- One of two equal bars that hold a pressure door shut, lying one above the other with 25 mm between them.
- Datum: the hinge pin's axis. x runs along the bar, y toward the chamber.
- A bush of 24 mm outside diameter is pressed in at the datum. A tongue for the lock bolt is welded between the bars at x = 480, and a block between them from x = 90 to 390.
- Load per bar: 17.5 kN at x = 240, pushing away from the chamber, held at x = 0 and 480.
- A door liner lies at y = 18, with M5 screws at x = 34 and 446.
- Room in front: to y = -25 up to x = 155, to -37 from x = 175, and to -5 beyond x = 480.
- The hinge's fixed web is at y = 21. The door must stop between 95 and 105 degrees.
- 600 a year.

The bar works in bending, so it is cut from plate and loaded on edge. I use S355, 25 mm thick, laser cut, zinc plated after welding.

Its depth follows the bending moment within the room there is: 53 mm in the middle, 41 mm at x = 150, where the space is tight, and 22 mm at the lock end. Taken alone, without the block, the bar is worst at x = 150: 8.75 kN x 150 mm over 25 x 41² / 6 gives 187 MPa, about 0.54 of yield. The middle sees 179 MPa.

The hinge end also stops the door. The rear corner is rounded to 18 mm about the pin, so it turns freely. The front corner stays square. It lies 25.5 mm from the pin and meets the web at 100.5 degrees.

The bush hole is reamed after welding, so that both bars share one line. The liner's M5 holes are drilled into the rear edge.

The model, in CadQuery:

```python
"""Beam bar."""

import cadquery as cq

SPAN = 240
EYE_R = 18
BAR_T = 25
BUSH_D = 24
WEB_HALF = 150
M5 = 5
PANEL_TAP = (M5, 12, 4.2, 15)

BEAM_FRONT = [(SPAN - WEB_HALF, -22), (150, -23), (SPAN - 40, -35), (SPAN + 40, -35), (SPAN + WEB_HALF, -24)]
BAR_HOLES = [(0, SPAN + x) for x in (-206, 206)]

end = 2 * SPAN + 23
outline = [
    (-EYE_R, -EYE_R),
    (20, -EYE_R),
    *BEAM_FRONT,
    (2 * SPAN - 4, -4),
    (end, -4),
    (end, EYE_R),
    (-EYE_R, EYE_R),
]
d, depth, core, core_depth = PANEL_TAP

part = (
    cq.Workplane("XY")
    .polyline(outline)
    .close()
    .moveTo(0, 0)
    .circle(BUSH_D / 2)
    .extrude(BAR_T)
    .edges(cq.selectors.NearestToPointSelector((-EYE_R, EYE_R, BAR_T / 2)))
    .fillet(EYE_R)
)

result = (
    part.copyWorkplane(cq.Workplane("ZX", origin=(0, EYE_R, BAR_T / 2)))
    .pushPoints(BAR_HOLES)
    .hole(d, depth)
    .pushPoints(BAR_HOLES)
    .hole(core, core_depth)
)
```
